Body of a rail-mounted three-phase monitoring relay. In mm: x from mid-width, y from the face, z from the bottom.

- Rail TH 35 x 7.5 on a plate: 1 mm flanges, front at y 94, edges at z 27.7 and 62.7.
- 22.5 wide, open on the right; a 1.2 thick cover snaps on.
- Four terminal blocks, 20.5 deep: fronts y 25.5 and 46, undersides z 67.5 and 78.75, mirrored about z 45; a skirt, 3.2 to 12.5 behind each front, reaches through the roof and has a 1.2 toe forward; 2.2 step behind; 1 N·m.
- Main board x 6 to 7.6, 2.4 holes at y/z 13/29.5, 52/18, 72/83, 74/6.5.
- Front board 41.2 high, y 5.9 to 7.5.
- Seven lights, 1.2 x 1.9, at x 9.6, 4.5 apart about z 45; snap-in tab in the face's top edge.
- Latch slider 13 wide, y 93.9 to 98.4, with wings 16 wide up to y 96.1; travel 2.8, 100 N at its stop; spring 12 long.
- Live inside; 60 °C; 50,000 a year.

Everything but the tab enters from the right, so the housing is a tub moulded across its width in flame-retardant PC-ABS, with 1.5 mm walls, a 1.2 mm side and 0.5 degree draft. Hook, board grooves and block seats run along the draw; slides form the windows in the face, top and bottom.

The hook overlaps the flange by 2 mm, and its slot tapers to 1.0 mm at the right side so that the unit does not rattle. Above it the rear slopes back 1.5 mm, which lets the unit tilt about 8 degrees against the plate while it is hung.

Each block's toe runs under the roof and its step under a lip, so screw torque ends in the case. Because the draft makes the roof lean, small level seats on the side wall carry the blocks.

Four cross-shaped posts carry the main board, and their pins pass through its holes. A 2.2 mm thick post at the rear seats the spring and stops the slider both ways; its ramped end compresses the spring as the slider goes in.

The part in CadQuery (millimetres):

```python
"""Housing."""

import math
import cadquery as cq

WIDTH, HEIGHT, DEPTH = 22.5, 90, 99
HALF, MID = WIDTH / 2, HEIGHT / 2
NOSE_TOP, NOSE_R, EDGE_R = 67.5, 1, 0.5
WALL, SIDE, RIM = 1.5, 1.2, 1.1  # wall all round, side walls, wall beside the cover
INNER = HALF - SIDE
DRAFT, PLAY = 0.5, 0.1
LEAN = HALF * math.tan(math.radians(DRAFT))  # what the draft takes off at mid-width
SNAPS = [(11.8, NOSE_TOP), (81.3, HEIGHT)]  # y and z of the cover's upper windows
SNAP_L = 7
SNAP_W = 1.7
CORE_HOLES, CORE_W, CORE_H = [(95.8, 87.3), (96.3, 67.2)], 1.5, 1.8  # in the hook block
LAMPS, LAMP_PITCH, LAMP_X, LAMP_W, LAMP_H = 7, 4.5, 9.6, 1.2, 1.9
TAB_W, TAB_H, TAB_D, STEM_W, STEM_H = 7.7, 1.1, 2.5, 2.2, 3.1
TAB_LEG = 10.4
PIPE_X, PIPE_W, PIPE_Z = -2.85, 2, 60  # the tab's light pipe, and the height of its lamp
FLANGE = 1
SEAT_Y, RECESS, HOOK = 94, 35.4, 2
RAIL_TOP, RAIL_LOW = MID + RECESS / 2, MID - RECESS / 2
HOOK_KNEE, HOOK_BACK = 78, 1.5  # the hook block slopes away, so that the unit tilts 8 degrees on a mounting plate
LEDGES, LEDGE_W = (0.75, 24.9), 3  # z of foot and ledge
SLIDER_W = 13
WING_T = 2.2
SLIDER_Y = 93.9
BED_Y, LIP_Y = SLIDER_Y - 0.3, SLIDER_Y + WING_T + 0.3
GUIDE_X, LIP_X = HALF - LEDGE_W, SLIDER_W / 2 + 0.2
JAW_Y = SEAT_Y - WALL - PLAY
JAW_Z = 7
JAW_T = 1
WEB_X = 9.25
RAMP_Y, RAMP_Z = 86, 5  # the housing's corner is cut back for a screwdriver
POST_X, POST_Z, POST_T, POCKET = 3.4, 9.5, 2.2, 3  # tip, top and thickness of the spring's post; width and depth of its pocket
BLOCK_D, BLOCK_H, FIRST_Y = 20.5, 11.25, 25.5
ROWS = [(FIRST_Y + i * BLOCK_D, NOSE_TOP + i * BLOCK_H) for i in range(2)]
STEP_Y, STEP_Z = 18.3, 8.25
SKIRT_Y = 3.2
SKIRT_END = 12.5
BOARD_T, BOARD_X, FRONT_Y = 1.6, 6, 5.9  # the parts' sides lie at x = BOARD_X and y = FRONT_Y
GROOVE_PLAY = 0.3
GROOVE_RIB = 0.9
PEGS = [(13, 29.5), (52, 18), (72, 83), (74, 6.5)]
PEG_D = 2
BOSS_D = 4.4
LAMP_Z = [MID + (i - LAMPS // 2) * LAMP_PITCH for i in range(LAMPS)]


def below(points):
    """The mirror image, in the lower half, of a run of (y, z) points."""
    return [(y, HEIGHT - z) for y, z in reversed(points)]


def block(xs, ys, zs):
    size = (xs[1] - xs[0], ys[1] - ys[0], zs[1] - zs[0])
    return cq.Workplane("XY").box(*size, centered=False).translate((xs[0], ys[0], zs[0]))


def cross(length, width):
    a, b = length / 2, width / 2
    return [(a, -b), (a, b), (b, b), (b, a), (-b, a), (-b, b), (-a, b), (-a, -b), (-b, -b), (-b, -a), (b, -a), (b, -b)]


def shrunk(points, by):
    """A closed outline moved inwards, its corners kept sharp."""
    edges = list(zip(points[-1:] + points[:-1], points))
    by *= math.copysign(1, sum(a[0] * b[1] - b[0] * a[1] for a, b in edges))
    normals = [((a[1] - b[1]) / math.dist(a, b), (b[0] - a[0]) / math.dist(a, b)) for a, b in edges]
    moved = []
    for (y, z), m, n in zip(points, normals, normals[1:] + normals[:1]):
        k = by / (1 + m[0] * n[0] + m[1] * n[1])
        moved.append((y + k * (m[0] + n[0]), z + k * (m[1] + n[1])))
    return moved


def drawn(points, to, start=HALF):
    """A (y, z) outline drawn along x, shrinking by the draft."""
    end = shrunk(points, abs(to - start) * math.tan(math.radians(DRAFT)))
    near = [cq.Vector(start, y, z) for y, z in points]
    far = [cq.Vector(to, y, z) for y, z in end]
    sides = [[near[i - 1], near[i], far[i], far[i - 1]] for i in range(len(points))]
    faces = [cq.Face.makeFromWires(cq.Wire.makePolygon(corners, close=True)) for corners in [near, far, *sides]]
    return cq.Workplane(obj=cq.Solid.makeSolid(cq.Shell.makeShell(faces)))


NOTCHES = [(y + u + PLAY, z + v) for y, z in ROWS for u, v in
           ((BLOCK_D, 0), (BLOCK_D, STEP_Z + PLAY / 2), (STEP_Y, STEP_Z + PLAY / 2), (STEP_Y, BLOCK_H))]
HOOK_LINE = [(DEPTH - HOOK_BACK, HEIGHT), (DEPTH, HOOK_KNEE), (DEPTH, RAIL_TOP), (DEPTH - WALL, RAIL_TOP - HOOK), (SEAT_Y + FLANGE + 0.8, RAIL_TOP - HOOK),
             (SEAT_Y + FLANGE + 0.2, RAIL_TOP - HOOK + 0.6), (SEAT_Y + FLANGE, RAIL_TOP), (SEAT_Y, RAIL_TOP)]  # its slot tapers onto the flange
OUTSIDE = [(0, NOSE_TOP), *NOTCHES, *HOOK_LINE, (SEAT_Y, 0), *below(NOTCHES), (0, HEIGHT - NOSE_TOP)]
HOOK_ROOM = [(SEAT_Y, RAIL_TOP + WALL), (DEPTH - WALL, RAIL_TOP + WALL), (DEPTH - WALL, HOOK_KNEE), (DEPTH - HOOK_BACK - SIDE, HEIGHT - WALL), (SEAT_Y, HEIGHT - WALL)]
CHANNEL = [(RAMP_Y, -1), (RAMP_Y, 0), (BED_Y, RAMP_Z), (BED_Y, RAIL_LOW + 1), (LIP_Y, RAIL_LOW + 1), (LIP_Y, -1)]
LIP_BACK = [(LIP_Y + WALL - 1, RAIL_LOW), (LIP_Y + WALL, RAIL_LOW - 1), (LIP_Y + WALL, 0)]  # chamfered to pass the flange


def room_outline():
    """The inside: ribs for the front board, a ledge and a shelf for each carrier, and grooves for the tab's head and barb."""
    top, half = NOSE_TOP - WALL, []
    for y in (FRONT_Y - GROOVE_PLAY - GROOVE_RIB, FRONT_Y + BOARD_T + GROOVE_PLAY):
        half += [(y, top), (y, top - WALL), (y + GROOVE_RIB, top - WALL), (y + GROOVE_RIB, top)]
    for y, z in ROWS:
        ledge, shelf, riser = y + SKIRT_Y - 2 * PLAY, y + SKIRT_END + 2 * PLAY, y + BLOCK_D + PLAY + WALL
        half += [(ledge, z - WALL), (ledge, z + 1), (shelf, z + 1), (shelf, z - WALL), (riser, z - WALL), (riser, z + BLOCK_H - WALL)]
    head = [(WALL, top + 0.5), (half[0][0], top + 0.5)]
    rear = [(SEAT_Y - WALL, HEIGHT - WALL), (SEAT_Y - WALL, RAMP_Z + 1), (RAMP_Y - 0.5, WALL)]
    catch = NOSE_TOP - TAB_LEG + PLAY
    groove = [(WALL, HEIGHT - top), (WALL, catch - 1.8), (WALL - 0.5, catch - 1.8), (WALL - 0.5, catch), (WALL, catch)]
    return head + half[1:] + rear + below(half) + groove


def cover_outline():
    inset = RIM + PLAY
    half = [(WALL + PLAY, NOSE_TOP - inset), (FIRST_Y + SKIRT_Y, NOSE_TOP - inset), (FIRST_Y + SKIRT_Y, NOSE_TOP),
            *NOTCHES[:-1], (NOTCHES[-1][0], HEIGHT - inset)]
    rear = [(SEAT_Y - inset, HEIGHT - inset), (SEAT_Y - inset, RAIL_LOW), *LIP_BACK, (RAMP_Y, 0), (RAMP_Y, inset)]
    return half + rear + below(half)


def cover_web(play=0):
    """Ties the cover's jaw to its lip, through a notch in the rear wall"""
    return block((WEB_X - play, HALF), (JAW_Y - JAW_T, LIP_Y + WALL / 3), (JAW_Z - play, RAIL_LOW + play))


def tab_front(play=0, top=0):
    """The T of the tab, in x and z from the middle of the nose's top edge."""
    right = [(TAB_W / 2 + play, top), (TAB_W / 2 + play, -TAB_H), (STEM_W / 2 + play, -TAB_H), (STEM_W / 2 + play, -STEM_H - play)]
    left = [(-x, z) for x, z in reversed(right)]
    inner_corners = cq.selectors.BoxSelector((-STEM_W, -TAB_H - 0.1, -1), (STEM_W, -TAB_H + 0.1, 1))
    return cq.Sketch().polygon([*right, *left, right[0]]).vertices(inner_corners).fillet(0.7)


def face_windows():
    """The lamp windows and the tab's notch."""
    depth = 1 + TAB_D + 2 * PLAY
    lamps = (
        cq.Workplane("XZ", origin=(0, -1, 0))
        .pushPoints([(LAMP_X, z) for z in LAMP_Z])
        .rect(LAMP_W + 2 * PLAY, LAMP_H + 2 * PLAY)
        .extrude(-depth)
    )
    notch = (
        cq.Workplane("XZ", origin=(0, -1, NOSE_TOP - LEAN))
        .placeSketch(tab_front(PLAY, top=0.5))
        .extrude(-depth)
    )
    return lamps.union(notch)


def snap_windows(out=1):
    """The two upper windows for the cover's barbs."""
    return [block((INNER + PLAY - SNAP_W, INNER + PLAY), (y - SNAP_L / 2, y + SNAP_L / 2), (z - WALL - 0.2, z + out)) for y, z in SNAPS]


def ledges(xs):
    return [block(xs, (SEAT_Y - 0.3, DEPTH), (z - WALL / 2, z + WALL / 2)) for z in LEDGES]


def spring_post():
    """Seat of the spring and stop of the slider; its ramp compresses the spring as the slider goes in"""
    root, tip, low = BED_Y - 0.3, SLIDER_Y + POCKET - 0.3, POST_Z - POST_T
    post = drawn([(root, low), (tip, low), (tip, POST_Z), (root, POST_Z)], POST_X, -GUIDE_X)
    return post.faces(">X").edges(">Z").chamfer(POST_T - 0.5)


def tab_rib():
    """Stands behind the tab's light pipe, so that the tab cannot rock off its barb"""
    y, z, root = TAB_D + PLAY, PIPE_Z + 1, NOSE_TOP - 1.5 * WALL
    return drawn([(y, z), (y + 1, z), (y + 1, z + 1), (FRONT_Y - 0.5, root - 1.2), (FRONT_Y - 0.5, root), (FRONT_Y - 1, root), (y, z + 1.3)],
                 PIPE_X + PIPE_W / 2, -INNER)


housing = drawn(OUTSIDE, -HALF)
housing = housing.edges().filter(lambda e: e.Center().y < 1 and abs(e.Center().x) < 1).fillet(NOSE_R)
housing = housing.faces("|X").edges().filter(lambda e: e.Center().y < 1).fillet(EDGE_R)
for ledge in ledges((-HALF, -GUIDE_X)):
    housing = housing.union(ledge)
guide = (  # the slider's left guide
    cq.Workplane("YZ", origin=(-LIP_X, 0, 0))
    .polyline([(BED_Y, 0), (BED_Y, RAIL_LOW), *LIP_BACK])
    .close()
    .extrude(-LEDGE_W)
)
housing = housing.union(guide).cut(drawn(CHANNEL, -GUIDE_X)).union(spring_post())
housing = housing.cut(drawn(room_outline(), -INNER)).cut(drawn(HOOK_ROOM, -INNER)).cut(cover_web(PLAY))
housing = housing.union(tab_rib())
for y, z in ROWS:  # level seats for the carriers, on the edge of the side wall
    seat = block((-HALF, -INNER), (y + SKIRT_Y, y + SKIRT_END), (z - WALL, z))
    housing = housing.union(seat).union(seat.mirror("XY", (0, 0, MID)))
rebate = (  # rebate for the cover
    cq.Workplane("YZ", origin=(INNER, 0, 0))
    .polyline(shrunk(cover_outline(), -PLAY))
    .close()
    .extrude(SIDE)
)
core_holes = (
    cq.Workplane("YZ", origin=(-HALF, 0, 0))
    .pushPoints(CORE_HOLES)
    .rect(CORE_W, CORE_H)
    .extrude(SIDE)
)
housing = housing.cut(rebate).cut(core_holes).cut(face_windows())
for window in snap_windows():
    housing = housing.cut(window).cut(window.mirror("XY", (0, 0, MID)))
for y, z in PEGS:  # cross-shaped posts under the main board
    housing = housing.union(drawn([(y + u, z + v) for u, v in cross(BOSS_D, 1.25)], BOARD_X, -INNER))
pegs = (
    cq.Workplane("YZ", origin=(-INNER, 0, 0))
    .pushPoints(PEGS)
    .circle(PEG_D / 2 + 0.15)
    .extrude(INNER + BOARD_X + BOARD_T + 1.2, taper=DRAFT)
)
housing = housing.union(pegs)

result = housing
```
